A latch on the front of an outdoor meter box needs a permanent pivot, 15,000 a year.

The latch is 1.2 mm thick and has a 6.2 mm bore. It lies against the outside of the cover, which is 1.5 mm sheet with a 4.1 mm hole. Both holes are on one axis. The latch swings by hand and has to fall shut under its own weight, so the pivot must never pinch it.

Behind the cover, a lip of the box is only 2.5 mm away. From outside, nobody may be able to undo the pivot with a tool, because the latch carries the utility's seal. There is no load beyond the latch's weight and the pull of a hand. It gets wet.

A plain rivet would clamp the latch as it is set. This one has a shoulder, 6 mm in diameter and 1.6 mm long, that seats on the cover and takes the setting force. The 1.2 mm latch keeps 0.4 mm of play along it and 0.2 mm in its bore.

It is cold headed from stainless steel 304, which stands the rain uncoated and is soft enough to upset.

The head is 10 mm across, so it overlaps the bore by 1.9 mm all round. It is 1.8 mm high with a rounded edge and has no drive, which leaves nothing for a tool to turn.

The shank is 4 mm in diameter and 1.5 mm long, to match the cover. Its tail is upset behind the sheet to 6 mm across and 1.2 mm high, and that leaves 1.3 mm to the lip of the box.

CAD program (FreeCAD, mm):

```python
"""Latch rivet."""

import FreeCAD as App
import Part
from FreeCAD import Vector

SHEET = 1.5
LATCH_RIVET, RIVET_CROWN = dict(head=(10, 1.8), shoulder=(6, 1.6), shank=(4, SHEET), tail=(6, 1.2)), 1.2  # diameters and lengths


def shoulder_rivet(head, shoulder, shank, tail):
    rivet = Part.makeCylinder(head[0] / 2, head[1], Vector(0, 0, shoulder[1]))
    top_edge = max(rivet.Edges, key=lambda e: e.CenterOfMass.z)
    rivet = rivet.makeFillet(RIVET_CROWN, [top_edge])
    return rivet.multiFuse([
        Part.makeCylinder(shoulder[0] / 2, shoulder[1]),
        Part.makeCylinder(shank[0] / 2, shank[1], Vector(0, 0, -shank[1])),
        Part.makeCylinder(tail[0] / 2, tail[1], Vector(0, 0, -shank[1] - tail[1])),
    ]).removeSplitter()


result = shoulder_rivet(**LATCH_RIVET)
Part.show(result)
```
